One bracket per robot, 1,500 a year, has to hold a small servo motor and its circuit board inside the elbow.

Datum: the motor's shaft axis, and the plane of two casting posts that face back toward the motor. The posts have M4 threads at x ±31, y 7. The driven pulley's axis is parallel, at y 36.7, and the belt's middle runs 12 mm in front of the post plane.

The motor has a 40 mm square flange, a 30 mm pilot and four M3 screws on a 46 mm circle. Behind its mounting face it is 96 mm long. The motor pulley can be set anywhere along the shaft. The belt pulls with up to 45 N beyond its preload, and the motor must shift 1 mm either way along y to tension it.

The board is 70 x 48 mm with holes at 62 x 40. It stands on four spacers 8 mm high, whose M3 studs are 4 mm long. It should lie alongside the motor, on the side toward the driven pulley.

Motor and board lie at right angles, so one sheet with one bend carries both. DC01 steel 3 mm thick is laser-cut, bent, tapped and zinc plated. Nothing needs a special tool but one small drill jig. The core holes of the two motor threads nearest the bend end 3.5 mm from where it starts, and if cut beforehand they would be pulled out of round. These two are drilled after bending, through a jig set in the pilot's hole and kept from turning by a pin in one of the other two core holes, and then tapped.

The thickness comes from the threads: 3 mm gives M3 six turns, enough to hold motor and board without nuts that nobody could reach inside the elbow.

A 30.3 mm hole centres the motor's pilot. The two mounting slots are 4.5 mm wide with 2 mm of travel, which gives the ±1 mm for tensioning. The face is narrow round the motor and widens to 72 mm on the side where it bends.

The bent leg stands 24 mm from the shaft, so it clears the 20 mm half-width of the motor by 4 mm. It is 72 mm wide for the 70 mm board and reaches 70 mm back, past the last pair of board holes. The belt's pull goes through the flat face and not through the bend.

The part in OpenSCAD (millimetres):

```openscad
/* Motor bracket. The shaft is the z axis; the motor sits on the face at z = 0, and the posts' plane is z = 3. */

$fn = 96;

CLEAR_M4 = 4.5;
THICK_SHEET = 3;
BEND_R = 3;
PILOT_D = 30;
PCD = 46;
TAP_D = 3;
BRACKET_SLOTS = [[31, 7], [-31, 7]];
TENSION_TRAVEL = 4;
BRACKET_WIDTH = 72;
BRACKET_LEG_Y = 24;
BRACKET_LEG = 70;
BRACKET_BOARD = -43;
BRACKET_CORNER = 3;
SERVO_SCREWS = [for (x = [31, -31], y = [20, -20]) [x, y]];
OVERLAP = 1;  // how far the bend runs into the flat sheet at each end

// Each point is [x, y, corner radius].
BRACKET_EDGE = [
    [20, -20.5, 4],
    [25, 1, 2],
    [BRACKET_WIDTH / 2, 1, 3],
    [BRACKET_WIDTH / 2, BRACKET_LEG_Y - BEND_R, 0]
];

function both_sides(half) =
    concat(half, [for (i = [len(half) - 1 : -1 : 0]) [-half[i][0], half[i][1], half[i][2]]]);

function xy(p) = [p[0], p[1]];
function unit(v) = v / norm(v);

// The arc that rounds corner p between its neighbours a and b.
function rounded(a, p, b, r) =
    let (
        u = unit(a - p),
        v = unit(b - p),
        half = acos(u * v) / 2,
        centre = p + unit(u + v) * r / sin(half),
        from = p + u * r / tan(half) - centre,
        start = atan2(from[1], from[0]),
        sweep = (180 - 2 * half) * sign(cross(-u, v)),
        steps = ceil($fn * abs(sweep) / 360)
    )
    [for (i = [0 : steps]) centre + r * [cos(start + sweep * i / steps), sin(start + sweep * i / steps)]];

// A closed outline; the third number rounds that corner.
module figure(points) {
    n = len(points);
    polygon([
        for (i = [0 : n - 1])
            let (p = points[i])
            each p[2] > 0
                ? rounded(xy(points[(i + n - 1) % n]), xy(p), xy(points[(i + 1) % n]), p[2])
                : [xy(p)]
    ]);
}

module slot(d, length) {
    hull()
        for (y = [-length / 2, length / 2])
            translate([0, y]) circle(d = d);
}

module face() {
    linear_extrude(THICK_SHEET)
        difference() {
            figure(both_sides(BRACKET_EDGE));
            circle(d = PILOT_D + 0.3);
            for (angle = [45 : 90 : 315])
                rotate(angle) translate([PCD / 2, 0]) circle(d = TAP_D);
            for (spot = BRACKET_SLOTS)
                translate(spot) slot(CLEAR_M4, TENSION_TRAVEL / 2);
        }
}

module bend() {
    outer = BEND_R + THICK_SHEET;
    step = 360 / $fn;
    translate([-BRACKET_WIDTH / 2, BRACKET_LEG_Y - BEND_R, -BEND_R])
        rotate([90, 0, 90])
            linear_extrude(BRACKET_WIDTH)
                polygon(concat(
                    [[-OVERLAP, outer]],
                    [for (a = [90 : -step : 0]) outer * [cos(a), sin(a)]],
                    [[outer, -OVERLAP], [BEND_R, -OVERLAP]],
                    [for (a = [0 : step : 90]) BEND_R * [cos(a), sin(a)]],
                    [[-OVERLAP, BEND_R]]
                ));
}

module leg() {
    translate([0, BRACKET_LEG_Y + THICK_SHEET, 0])
        rotate([90, 0, 0])
            linear_extrude(THICK_SHEET)
                difference() {
                    hull() {
                        translate([-BRACKET_WIDTH / 2, -BEND_R - 1])
                            square([BRACKET_WIDTH, 1]);
                        for (side = [-1, 1])
                            translate([side * (BRACKET_WIDTH / 2 - BRACKET_CORNER), -BRACKET_LEG + BRACKET_CORNER])
                                circle(BRACKET_CORNER);
                    }
                    translate([0, BRACKET_BOARD])
                        for (spot = SERVO_SCREWS)
                            translate(spot) circle(d = TAP_D);
                }
}

union() {
    face();
    bend();
    leg();
}
```
